When the tugger backs onto a cart, the drawbar's eye must end up under the hitch pin, even if it arrives 35 mm off centre. Design the piece in the mouth that sees to this.

Datum is the pin's axis, with the cart behind. The mouth is 70 high between two steel jaws, and its front wall is a steel plate 85 ahead of the pin. M6 screws come through that plate at mid-height, 45 either side, and stand 20 proud. Three M12 inductive switches with a range of 4 mm also come through it on the centreline, at mid-height and 24 above and below. Their faces stand 43 from the pin's axis, and they have to see the eye and nothing else.

The eye is 82 outside and 20 thick, at any height in the mouth. Its bar is 40 wide and swings 60° each way. Under braking the cart can push with 2,800 N. We make 200 a year.

Steel here would trip the switches, so the stop is PA6, milled from plate. It is 69 mm high and fills the mouth with 1 mm to spare.

Its rear face is a funnel. Flanks 70 mm to each side, sloped at 40°, lead into a round seat of 42 mm radius about the pin's axis. An eye of 41 mm radius touches the flank's end when it is 43 mm off centre, and slides in from there. The flanks stop early enough for a 40 mm bar to swing 70°.

The seat also takes the cart's push. The arc is 54 mm across, less a 14 mm switch bore: 2,800 / (40 × 20) = 3.5 MPa, which nylon bears easily.

Three 14 mm bores clear the switches, whose faces lie 1 mm behind the seat. Two M6 threads, 24 mm deep, take the screws from the front.

CAD program (build123d, mm):

```python
"""Eye stop. A funnel that fills the mouth. It slides an eye under the pin from 43 off centre, and leaves a drawbar 40 wide its swing of 70 degrees.

It is nylon, so that the switches see only the eye, and that only within 3 of its seat.
The pin's axis stands at x = 225, y = 0, with the cart toward +x; z = 0 is the top of the lower jaw."""

import math
from build123d import *

plate_t = 20
web_x = (-840, 100)
pin_x = 225
clevis_x = web_x[1] + plate_t
jaw_x = clevis_x + plate_t
jaw_z = (195, 265)
mouth_z = sum(jaw_z) / 2
drawbar_switch_pitch = 24
drawbar_switches = [(0, mouth_z + k * drawbar_switch_pitch) for k in (-1, 0, 1)]  # one of them sees an eye 20 thick at any height
drawbar_switch_bore = 14
eye_r, funnel_angle, funnel_half, funnel_land = 42, 40, 70, 6  # seat for an eye of 40 bore and 82 outside, and the flanks that lead to it
eye_stop_h, eye_stop_screws = jaw_z[1] - jaw_z[0] - 1, [(-45, mouth_z), (45, mouth_z)]
SIDE = Plane.XZ


def tan(degrees):
    return math.tan(math.radians(degrees))


def whole(half, axis=1):
    """The corners of a symmetric outline, from those of its half."""
    return [*half, *(tuple(-v if i == axis else v for i, v in enumerate(p)) for p in reversed(half) if p[axis])]


def contour(corners, inset=0):
    """A face with these corners, rounded where a radius is given."""
    with BuildSketch(mode=Mode.PRIVATE) as sketch:
        Polygon(*[c[:2] for c in corners], align=None)
        for c in corners:
            if len(c) > 2:
                fillet(sketch.vertices().sort_by_distance((c[0], c[1], 0))[0], c[2])
        if inset:
            offset(amount=-inset, kind=Kind.INTERSECTION)
    return sketch.face()


def half_section(profile):
    """The face that a turned piece is revolved from."""
    with BuildSketch(mode=Mode.PRIVATE) as sketch:
        Polygon(*[(c[0] / 2, c[1]) for c in profile], align=None)
        for c in profile:
            if len(c) > 2:
                chamfer(sketch.vertices().sort_by_distance((c[0] / 2, c[1], 0))[0], c[2])
    return SIDE * sketch.face()


def rod(d, start, end, at=(0, 0)):
    return Solid.make_cylinder(d / 2, end - start, Plane((*at, start)))


PITCH = {3: 0.5, 4: 0.7, 5: 0.8, 6: 1, 8: 1.25, 10: 1.5, 12: 1.75, 16: 2}


def drilled(d, depth):
    """A blind hole down from z = 0, with the drill's point."""
    return Solid.revolve(half_section([(0, 0), (d, 0), (d, -depth), (0, -depth - 0.3 * d)]), 360, Axis.Z)


def tapped(d, depth):
    """A blind thread down from z = 0; the drill goes three pitches further."""
    return drilled(round(d - PITCH[d] + 0.01, 1), depth + 3 * PITCH[d]).fuse(rod(d, -depth, 0))


funnel_root = pin_x - eye_r / math.cos(math.radians(funnel_angle))
funnel_tip = funnel_root + funnel_half * tan(funnel_angle)
eye_stop_outline = whole([(jaw_x, funnel_half + funnel_land), (funnel_tip, funnel_half + funnel_land, 2), (funnel_tip, funnel_half, 2), (funnel_root, 0, eye_r)])
eye_stop_bores, eye_stop_taps = [[Plane((jaw_x, y, z - jaw_z[0]), z_dir=(-1, 0, 0)) for y, z in holes] for holes in (drawbar_switches, eye_stop_screws)]

with BuildPart() as stop:
    extrude(contour(eye_stop_outline), amount=eye_stop_h, dir=(0, 0, 1))
    with Locations(*eye_stop_bores):
        Hole(drawbar_switch_bore / 2, pin_x - jaw_x)
    with Locations(*eye_stop_taps):
        add(tapped(6, 24), mode=Mode.SUBTRACT)

result = stop.part
```
